- Lifts one corner of a 25 g quadcopter toy, turning anticlockwise seen from above.
- Motor shaft: 0.8 mm across, standing 4.5 mm above the motor's face. A 2.2 mm nose round it stands 0.5 mm high and must not be touched.
- Housing round the shaft: a 3.5 mm hole, its rim 2.5 mm above the motor's face.
- Next shafts: 38 mm away, with equal propellers.
- Duty: 6.25 g of lift in hover and about 9 g at 38,000 rpm, with 0.35 mN m from the motor.
- Owners replace it by hand. Clockwise ones look much alike, so it must be told apart; its arm on the craft carries two raised dots.
- No exposed shaft end; it hits furniture and fingers.
- 200,000 a year.

Two blades of 16 mm radius leave 5.9 mm to the next disc. They are injection moulded with the hub in PA6, which bends in a knock. Pitch falls from 34° near the hub to 18° at the tip, since the outer blade moves faster. At 38,000 rpm a blade of about 35 mg pulls some 5 N, only about 3.5 MPa at the hub.

The hub's bore is blind and 3.5 mm deep. The shaft bottoms in it, so the hub stops 1.0 mm above the motor's face and clears the nose by 0.5 mm. Three flats on a 0.7 mm circle are crushed by the 0.8 mm shaft and grip it without glue.

A 2.7 mm shank passes the housing's hole. The domed top is cored to avoid a thick lump, with a 0.7 mm web left over the shaft. Two pips on each blade match the arm's two dots.

The model, in CadQuery:

```python
"""Propeller CCW. z = 0 is the hub's foot, 1 mm above the motor's face; POD_ROOF, MOTOR_TOP and HUB_BOTTOM are heights above the ground under the standing craft."""

import math
import cadquery as cq

POD_ROOF = 18.9  # inside, over the motor can
PIP_PITCH = 1.2
PIP_D = 0.7
PIP_H = 0.2
SHAFT_OUT = 4.5
MOTOR_TOP = POD_ROOF - 0.2
HUB_BOTTOM, HUB_H, HUB_D, HUB_SHANK = 19.7, 7.3, 3, 2.7
HUB_BORE, HUB_GRIP, HUB_LEAD_IN = 0.88, 0.7, 0.3  # blind bore, and the circle of the three flats that the shaft crushes
HUB_BORE_L = MOTOR_TOP + SHAFT_OUT - HUB_BOTTOM  # the shaft's end bottoms, so the hub can't be pushed onto the motor
HUB_PIN, HUB_WEB = 0.9, 0.7  # the dome is cored from above
BLADE_Z, BLADE_EDGE = 4.55, 0.25  # chord line above the hub's foot; land along the blade's edges
BLADE = [  # radius, leading edge, trailing edge, pitch angle, thickness
    (1, 0.95, -0.95, 38, 0.9), (2.8, 1.3, -1.45, 34, 0.8), (5, 1.8, -2.2, 29, 0.75), (7.5, 2.2, -2.7, 25, 0.7), (10, 2.25, -2.8, 22, 0.7),
    (12.2, 2.05, -2.6, 20, 0.65), (14, 1.65, -2.2, 19, 0.6), (15.3, 1.1, -1.7, 18, 0.55), (16, 0.45, -1, 18, 0.4)]
BLADE_PIPS = 3.4  # radius of a blade's first pip


def pip_places(first, hand):
    """One pip for a rotor that turns clockwise, two for one that turns anticlockwise."""
    return [first, first + PIP_PITCH] if hand > 0 else [first]


def revolved(points):
    """A solid turned about z from (radius, height) corners."""
    return cq.Workplane("XZ").polyline(points).close().revolve(360, (0, 0), (0, 1))


def pip():
    """A raised dot that stands on z = 0, with its root below."""
    return revolved([(0, -0.4), (PIP_D / 2 + 0.05, -0.4), (PIP_D / 2 - 0.05, PIP_H), (0, PIP_H)])


def chord_point(row, across, hand, lift=0.0):
    """A point (y, z) on a blade's chord line; hand is 1 for a propeller that turns anticlockwise from above."""
    return (hand * across, BLADE_Z + across * math.tan(math.radians(row[3])) + lift)


def hub_bore():
    grip = cq.Workplane("XY").polygon(3, 2 * HUB_GRIP).extrude(HUB_BORE_L)  # a triangle's corners lie twice as far out as its flats
    lead_in = revolved([(0, 0), (HUB_BORE / 2 + 0.15, 0), (HUB_GRIP / 2 - 0.02, HUB_LEAD_IN), (0, HUB_LEAD_IN)])
    return cq.Workplane("XY").circle(HUB_BORE / 2).extrude(HUB_BORE_L).intersect(grip).union(lead_in)


def hub_coring():
    floor = HUB_BORE_L + HUB_WEB
    return revolved([(0, floor), (HUB_PIN / 2 - 0.02, floor), (HUB_PIN / 2 + 0.02, HUB_H), (0, HUB_H)])


hand = 1

sections = []
for row in BLADE:
    radius, lead, trail, _, thick = row
    top, bottom = ([chord_point(row, c, hand, side * BLADE_EDGE / 2) for c in (lead, trail)] for side in (1, -1))
    crest = chord_point(row, lead - 0.42 * (lead - trail), hand, thick - BLADE_EDGE / 2)
    section = (
        cq.Workplane("YZ", origin=(radius, 0, 0))
        .spline([top[0], crest, top[1]])
        .lineTo(*bottom[1])
        .lineTo(*bottom[0])
        .close()
    )
    sections.append(section.val())

blade = cq.Workplane(obj=cq.Solid.makeLoft(sections))
for radius in pip_places(BLADE_PIPS, hand):
    blade = blade.union(pip().translate((radius, 0, BLADE_Z + BLADE[1][4] - BLADE_EDGE / 2)))

hub = (
    cq.Workplane("XZ")
    .moveTo(0, 0)
    .lineTo(HUB_SHANK / 2 - 0.05, 0)
    .lineTo(HUB_SHANK / 2 + 0.05, BLADE_Z - 1.6)
    .lineTo(HUB_D / 2, BLADE_Z - 1.2)
    .lineTo(HUB_D / 2, HUB_H - 1.25)
    .tangentArcPoint((-1.25, 1.25), relative=True)
    .lineTo(0, HUB_H)
    .close()
    .revolve(360, (0, 0), (0, 1))
)

result = (
    hub.union(blade)
    .union(blade.rotate((0, 0, 0), (0, 0, 1), 180))
    .cut(hub_bore())
    .cut(hub_coring())
)
```
